Motor leads leave a folding arm through a sawn tube end and bend round its edge each time the arm swings through 60 degrees. Protect them.

The tube is aluminium, 20 x 50 mm outside with a 1 mm wall and a 1 mm inside corner radius, cut square. Six leads of 2.6 mm pass through it, each with a 5 mm plug on its end. A 7 mm bush crosses the tube from top to bottom, with its centre 12 mm in from the end. Nothing may stand outside the tube's 20 x 50 outline, because the arm turns between close plates. The only load is the leads' rubbing. Conditions are dry and dusty. There are two per aircraft, so 300 a year.

At 300 a year a mould would not pay, so the liner is printed in PA12, which is smooth and tough enough for rubber-covered leads.

It is a short sleeve with a lip. The sleeve is 17.8 x 47.8 mm outside, 0.1 smaller than the tube's bore on each side, which leaves room for adhesive. Its corner radius of 2 clears the tube's 1. It reaches 5 mm in and stops 3.5 short of the bush.

The lip covers the whole sawn edge. It is 1.2 thick and exactly 20 x 50, so nothing stands outside the tube. The wall is 1 mm, which leaves an opening of 15.8 x 45.8 for leads and plugs. The lip's inner edge, where the leads bend, is rounded to 0.4.

The model, in build123d:

```python
"""Rear liner."""

import math
from build123d import *

ARM_W, ARM_H, ARM_WALL, ARM_R = 20, 50, 1, 2
ARM_PLUG = (ARM_W - 2 * ARM_WALL - 0.2, ARM_H - 2 * ARM_WALL - 0.2)  # what slides into a tube
LINER_L, LINER_WALL, LINER_LIP = 5, 1, 1.2
EDGE = 0.4
mitre = 0

cut = Plane.YZ.rotated((0, 0, -mitre))
stretch = 1 / math.cos(math.radians(mitre))
with BuildPart() as liner:
    for (width, height), radius, length in (((ARM_W, ARM_H), ARM_R, LINER_LIP), (ARM_PLUG, ARM_R, -LINER_L)):
        with BuildSketch(cut):
            RectangleRounded(width * stretch, height, radius)
            RectangleRounded((ARM_PLUG[0] - 2 * LINER_WALL) * stretch, ARM_PLUG[1] - 2 * LINER_WALL, ARM_R, mode=Mode.SUBTRACT)
        extrude(amount=length, dir=(1, 0, 0))
    fillet(liner.faces().filter_by(cut).sort_by(Axis.X)[-1].inner_wires()[0].edges(), EDGE)

result = liner.part
```
